Two infrared lamps shine through the flat upright nose of an outdoor patrol robot, and each needs a cover that passes infrared, looks dark and keeps rain out. The opening in the 2.5 mm aluminium nose is L-shaped: 35 wide and 55 high overall, both limbs 6 wide, corners of 2 mm radius. Seen from the front, its upright limb is on the right and the other runs left along the bottom; both lamps' openings are alike, not mirrored. Behind it a 3 W lamp lies against the sheet, with a hollow 6 mm deep facing the opening. Stones and kerbs can strike the cover from the front, though the tracks reach 23 mm further forward than the nose. The robot's yearly 100 make 200 covers.

A blow from the front should end in the nose, not in the glue or the lamp. So the lens has a cap larger than the opening by 2.5 mm all round, 40 x 60 mm, which bears on the metal. A spigot behind it locates it with 0.4 mm of play a side for sealant.

The cap is 3 mm thick and stays well behind the tracks' front. The spigot is 3 mm deep too, so it passes the 2.5 mm sheet and ends 0.5 mm into the lamp's hollow. Black polycarbonate that passes infrared is tough enough for stones. At 200 a year I mill the lens from 6 mm sheet, which needs no mould and leaves the sheet's own gloss on both optical faces. The corners have 2 mm radii, which suit a small cutter.

The part in CadQuery (millimetres):

```python
"""Lamp lens. Its cap lies on the nose at z = 0, and takes a blow to the hull; the spigot below locates it."""

import cadquery as cq

PLATE = 6
LAMP_W = 40
LAMP_H = 60
LAMP_LIMB = 11
LAMP_PROUD = 3
LAMP_SEAT, LAMP_PLAY = 2.5, 0.4  # a lens bears on the nose by this rim all round, and its spigot has this play for the sealant


def lamp_shape(depth, inset=0.0):
    w, h = LAMP_W / 2 - inset, LAMP_H / 2 - inset
    x, y = LAMP_W / 2 - LAMP_LIMB + inset, LAMP_LIMB - LAMP_H / 2 - inset
    return (
        cq.Workplane("XY")
        .polyline([(-w, -h), (w, -h), (w, h), (x, h), (x, y), (-w, y)])
        .close()
        .extrude(depth)
        .edges("|Z")
        .fillet(2)
    )


lens = lamp_shape(LAMP_PROUD).union(lamp_shape(LAMP_PROUD - PLATE, LAMP_SEAT + LAMP_PLAY))

result = lens
```
